- Upper bar of a two-bar stay that holds a camera mast upright. The stay is unpinned by hand to fold the mast.
- Datum: the axis of the 8 mm quick-release pin at the mast; distances run down the stay.
- The lower bar is 20 mm wide and lies flat against this one, from 301 mm down to its pivot at 461. It has slots for M5 screws centred at 319 and 353, which set the stay's length by 4 mm either way.
- A collar on the mast stands 7.5 mm from the face where the two bars meet; this bar runs in that gap.
- Load: 430 N, push or pull.
- Outdoors, often handled. 20 a year.

Thickness comes first. The gap beside the collar is 7.5 mm, so a 6 mm bar leaves 1.5 mm free for folding. It must not buckle either: taken as 6 mm thick over the whole 461 mm, a bar 20 mm wide holds π² x 70,000 x 360 / 461² = 1,170 N, against the 430 it gets.

It is cut flat by laser from 5052-H32 and anodised, since paint would wear off under hands and the pin. Both ends are rounded at 9 mm. The pin's hole is 8.3 mm, so that the pin goes in without a tool, and 12 mm of bar lies beyond its centre.

At the other end the bar laps the lower one by 70 mm. Two M5 threads, drilled and tapped in a jig, sit under the slots, so no loose nuts are needed in the narrow gap.

The part in CadQuery (millimetres):

```python
"""Mast stay. x runs up the stay from the lower bar's pivot, so the pin at the mast is at x = 461; the lower bar lies against the face z = 6."""

import math
import cadquery as cq

CROSS_TIE_Y = (345, 795, 385)
MAST_Y = 15
STAY_TOP = 1534
STAY_FOOT = 1212
STAY_W = 20
STAY_UPPER_T = 6
STAY_LAP = (90, 160)
STAY_SCREWS = (108, 142)
STAY_LENGTH = math.hypot(CROSS_TIE_Y[0] - MAST_Y, STAY_TOP - STAY_FOOT)

stay = (
    cq.Workplane("XY")
    .moveTo(STAY_LAP[0], -STAY_W / 2)
    .lineTo(STAY_LENGTH + 12, -STAY_W / 2)
    .lineTo(STAY_LENGTH + 12, STAY_W / 2)
    .lineTo(STAY_LAP[0], STAY_W / 2)
    .close()
    .extrude(STAY_UPPER_T)
    .edges("|Z")
    .fillet(9)
    .faces(">Z")
    .workplane(origin=(0, 0, 0))
    .pushPoints([(STAY_LENGTH, 0)])
    .hole(8.3)
    .faces(">Z")
    .workplane(origin=(0, 0, 0))
    .pushPoints([(x, 0) for x in STAY_SCREWS])
    .hole(5)
)

result = stay
```
